Sizes in mm from the hinge axis, which runs across a quadcopter's tail: y aft, z toward the belly.
- Shuts the battery bay; opened and closed by one finger, without tools.
- Hinge: holes 2.3 across and 3.8 deep, in jambs 33 apart. Two shells close on the axis, so the door can be laid in first.
- Opening: 33 wide and 19.7 high at the middle, with rounded upper corners. The tail's skin ends at y = 2.
- Stops when shut: two rail ends at y = −0.05.
- Catch: a fixed rib 12.4 wide in the middle, its face at y = 0.2 looking forward, its lower edge at z = 18.2.
- Free space for a latch: from y = −12.5 out past the tail, z = 10 to 18, and up to z = 19 just ahead of the rib.
- It must swing at least 110°, and far enough that nothing on it stands in the way of the battery, which slides straight out with its lower face at z = 3.2. A sill at z = −3 stops the door at 125°.
- 50,000 a year, for many battery changes each.

A separate spring or hinge pin would add pieces, so I mould door, pins and latch together in ABS. The pins are 2 mm across and reach 3.5 mm into the jambs. They need no snap fit, because the shells trap them.

A straight latch within the door's height would be short and strain too much. I fold it: a tongue 12 mm wide and 1.3 mm thick runs 13.5 mm into the bay and turns back to the tail. That gives it much more length to bend.

Its barb holds 0.7 mm behind the rib and leads in at 23.5°, so the door clicks shut with a push. The tongue's end stands 3 mm out of the tail as a finger tab. Pressing it toward the hinge frees the barb and tips the door open in one movement.

The fold swings out with the door. At 110° it would still stand 3.9 mm in the battery's way, and it clears only from about 124°. So the door must open right down to its sill: at 125° the fold lies 0.2 mm below the battery.

The plate is 1.5 mm thick and 32 mm wide. A notch round the latch lets the mould form the fold's inside without a slide.

The part in build123d (millimetres):

```python
"""Battery door, in the quadcopter's coordinates: the hinge axis lies at y = 74, z = 48."""

import math
from bisect import bisect
from itertools import accumulate
from build123d import *

SEAM = 48  # where the two shells meet
BELLY = 79  # the flat that carries the camera mount
WALL = 1.3
SKIN_DRAFT = 3
NOSE = -121
TAIL = 76
FUSELAGE = [(NOSE, -18, 18, 40, 66, 2.4), (-105, -24, 24, 33, 69, 2.4), (-85, -31, 31, 27, 75.5, 2.5), (-62, -37, 37, 23, 80, 2.8),
            (-40, -39, 39, 21, 80.5, 3), (-10, -40, 40, 20, 81, 3.2), (20, -40, 40, 22, 80.5, 3), (42, -36, 36, 26, 79, 2.8),
            (60, -29, 29, 31, 74.5, 3.2), (TAIL, -21, 21, 35, 69, 4.5)]
PACK_H = 15
TRAY_FLOOR, PACK_SWELL = 49.6, 1.6  # two leaves hold the pack this far off the floor, against the rails, and give way to a thicker one
PACK_LOW = TRAY_FLOOR + PACK_SWELL
RAIL_LOW = PACK_LOW + PACK_H
BAY_HALF = 16.5
HINGE_Y = 74
HINGE_BAR = 2.6
HINGE_PIN = 2
PIN_L = 3.5
DOOR_FACE = TAIL - 0.5
DOOR_T = 1.5
DOOR_PLAY = 0.3
TONGUE_W, TONGUE_T, TONGUE_ROOT, TONGUE_FOLD, TONGUE_TOP, TONGUE_TIP = 12, 1.3, 58.6, 62, RAIL_LOW - 0.3, TAIL + 3  # the door's folded latch
CATCH_Y = 74.2
BARB_H = 1
UP = (Align.CENTER, Align.CENTER, Align.MIN)


def slope(degrees):
    return math.tan(math.radians(degrees))


def arch(x, y0, y1, base, top, fullness):
    """Half a section across x: from y0 to y1 at the base, leaning in by the draft."""
    y, half, high, power = (y0 + y1) / 2, (y1 - y0) / 2, top - base, 2 / fullness
    lean = slope(SKIN_DRAFT) * abs(high)
    turns = [k * math.pi / 400 for k in range(401)]
    rise = [math.sin(t) ** power if 0 < k < 400 else 0 for k, t in enumerate(turns)]
    fine = [Vector(x, y + (half - lean * r) * math.copysign(abs(math.cos(t)) ** power, math.cos(t)), base + high * r) for t, r in zip(turns, rise)]
    run = [0, *accumulate((b - a).length for a, b in zip(fine, fine[1:]))]
    spots = [(bisect(run, s := run[-1] * k / 12) - 1, s) for k in range(1, 12)]
    points = [fine[0], *(fine[i] + (fine[i + 1] - fine[i]) * ((s - run[i]) / (run[i + 1] - run[i])) for i, s in spots), fine[-1]]
    ways = [Vector(0, -lean, way * high).normalized() * (run[-1] / 12) for way in (1, -1)]
    return Wire([Edge.make_spline(points, ways, parameters=list(range(13)), scale=False), Edge.make_line(fine[-1], fine[0])])


def hinge_bore(d, length):
    return Solid.make_cylinder(d / 2, length, Plane((-length / 2, HINGE_Y, SEAM), z_dir=(1, 0, 0)))


def tongue_line(inset):
    """The folded latch from the side, as (y, z) along its outer face (inset 0) or its inner one (1)."""
    t, fold = inset * TONGUE_T, TONGUE_FOLD
    return [(DOOR_FACE, TONGUE_ROOT + t), (fold + t, TONGUE_ROOT + 0.2 + t), (fold + t, TONGUE_ROOT + 3.2 - 0.7 * t),
            (CATCH_Y - 3 + 0.3 * t, TONGUE_TOP - t), (TONGUE_TIP, TONGUE_TOP - 0.1 - 0.85 * t)]


def tongue_sides(grow=0):
    """The block from which the latch takes its width, drafted both ways from the door's plate."""
    plate, half = DOOR_FACE - DOOR_T / 2, TONGUE_W / 2 + grow
    side = [(half - 0.2, TONGUE_FOLD - 1), (half, plate), (half - 0.1, TONGUE_TIP - 1), (half - 1.1, TONGUE_TIP + 0.1)]
    plan = Face(Wire.make_polygon([(way * x, y, TONGUE_ROOT - 1) for way in (1, -1) for x, y in side[::way]]))
    return Solid.extrude(plan, (0, 0, 12))


inner, top = DOOR_FACE - DOOR_T, FUSELAGE[-1][4] - WALL - DOOR_PLAY - 0.1
outer_face, crest = tongue_line(0), TONGUE_TOP + BARB_H
with BuildPart() as tongue:
    with BuildSketch(Plane.YZ) as section:  # the barb leads in at 23.5 degrees; a finger on the tab frees it and tips the door open
        barb = [(CATCH_Y - 0.7, crest), (CATCH_Y - 0.3, crest), (CATCH_Y - 0.15, TONGUE_TOP)]
        Polygon(*outer_face[:-1], *barb, outer_face[-1], *tongue_line(1)[::-1], align=None)
        fillet(section.vertices().group_by(Axis.X)[1], 0.4)
        fillet(section.vertices().group_by(Axis.X)[0], 0.4 + TONGUE_T)
    extrude(amount=TONGUE_W, both=True)
    add(tongue_sides(), mode=Mode.INTERSECT)
with BuildPart() as door:
    arc = FUSELAGE[-1][2] - WALL - DOOR_PLAY - 0.15
    extrude(Rot(Z=90) * Face(arch(inner, -arc, arc, SEAM, top, FUSELAGE[-1][5])), DOOR_T, dir=(0, 1, 0))
    Box(2 * (BAY_HALF - DOOR_PLAY - 0.2), 2 * TONGUE_TIP, 2 * BELLY, mode=Mode.INTERSECT)
    add([hinge_bore(HINGE_BAR, 2 * (BAY_HALF - 0.25)), hinge_bore(HINGE_PIN, 2 * (BAY_HALF + PIN_L))])
    with Locations((0, DOOR_FACE, TONGUE_ROOT + TONGUE_T)):  # notch round the latch
        Box(TONGUE_W + 1.4, 3 * DOOR_T, BELLY, align=UP, mode=Mode.SUBTRACT)
    add(tongue.part)

result = door.part
```
